- Removable panel of the connector box on a robot's base. It carries every outside connection.
- Datum: the panel's centre. The box's opening is 218 × 136 mm, in a flat rim of 254 × 176, which ends in bends at y = −89 and y = 87.
- Rim threads, M5: (±118, ±77), (±40, ±77) and (±118, 0). A gasket lies between, held to 1.6 mm by spacer rings.
- Two 46-pole sockets, size 24B: each body passes through as 108 × 34 mm, its housing covers 140 × 43, and its four M4 screws stand on 130 × 32.
- Two air unions with M14 threads and 17 mm hexagons; one M6 earth stud.
- Socket housings and stud must have metal contact with the panel.
- Fitters pull heavy plugs here by hand. IP54.
- 400 a year.

Everything mounts square to one face, so the panel is a flat laser-cut sheet with no bends. DC01 steel, 3 mm thick, stands up to the pull of the plugs and takes pressed-in nuts. It is zinc plated and not painted, so that the socket housings and the earth stud bear on bare metal.

The outline is as wide as the rim, 254 mm, and 172 mm high, so it stops at least 1 mm short of the rim's bends. Its corners are 6 mm. Ten holes of Ø5.5 round the edge press the gasket evenly.

The sockets sit one above the other, at y = 34 and y = −30. That leaves 21 mm between their housings. Their windows are 113 × 36 mm, a little larger than the bodies. Eight 5.4 mm holes take M4 clinch nuts, so a socket can be changed from outside without holding a nut.

The air unions go through 14.4 mm holes at (±92, −30), beside one socket. The earth stud has its hole at (−92, 34), beside the other.

The part in OpenSCAD (millimetres):

```openscad
// Box panel. Seen from outside, x runs to the right and y down; z = 0 is the outer face, and the clinch nuts go in the other.

$fn = 96;

CLEAR_M5 = 5.5;
CLEAR_M6 = 6.6;
CLINCH_M4 = 5.4;               // self-clinching nut: hole
REAR_W = 260;
BOX_T = 3;

function grid(w, h) = [[w / 2, h / 2], [-w / 2, h / 2], [-w / 2, -h / 2], [w / 2, -h / 2]];

PANEL_W = REAR_W - 2 * BOX_T;
PANEL_H = 172;
PANEL_R = 6;
PANEL_LAND = 18;
PANEL_SCREWS = concat(
    grid(PANEL_W - PANEL_LAND, PANEL_H - PANEL_LAND),
    grid(80, PANEL_H - PANEL_LAND),
    [for (side = [1, -1]) [side * (PANEL_W - PANEL_LAND) / 2, 0]]
);

// heavy-duty connectors, size 24B
SOCKET_W = 112;
SOCKET_H = 36;
SOCKET_R = 3;
SOCKET_PITCH = [130, 32];
SOCKET_ROWS = [34, -30];
SOCKET_SCREWS = [for (row = SOCKET_ROWS, at = grid(SOCKET_PITCH[0], SOCKET_PITCH[1])) at + [0, row]];

EARTH_AT = [-92, 34];
AIR_AT = [[92, -30], [-92, -30]];
AIR_D = 14.4;

module rounded_square(w, h, r) {
    offset(r = r)
        square([w - 2 * r, h - 2 * r], center = true);
}

module holes(points, d) {
    for (at = points)
        translate(at)
            circle(d = d);
}

linear_extrude(height = BOX_T)
    difference() {
        rounded_square(PANEL_W, PANEL_H, PANEL_R);

        for (row = SOCKET_ROWS)
            translate([0, row])
                rounded_square(SOCKET_W + 1, SOCKET_H, SOCKET_R);

        holes(PANEL_SCREWS, CLEAR_M5);
        holes(SOCKET_SCREWS, CLINCH_M4);
        holes([EARTH_AT], CLEAR_M6);
        holes(AIR_AT, AIR_D);
    }
```
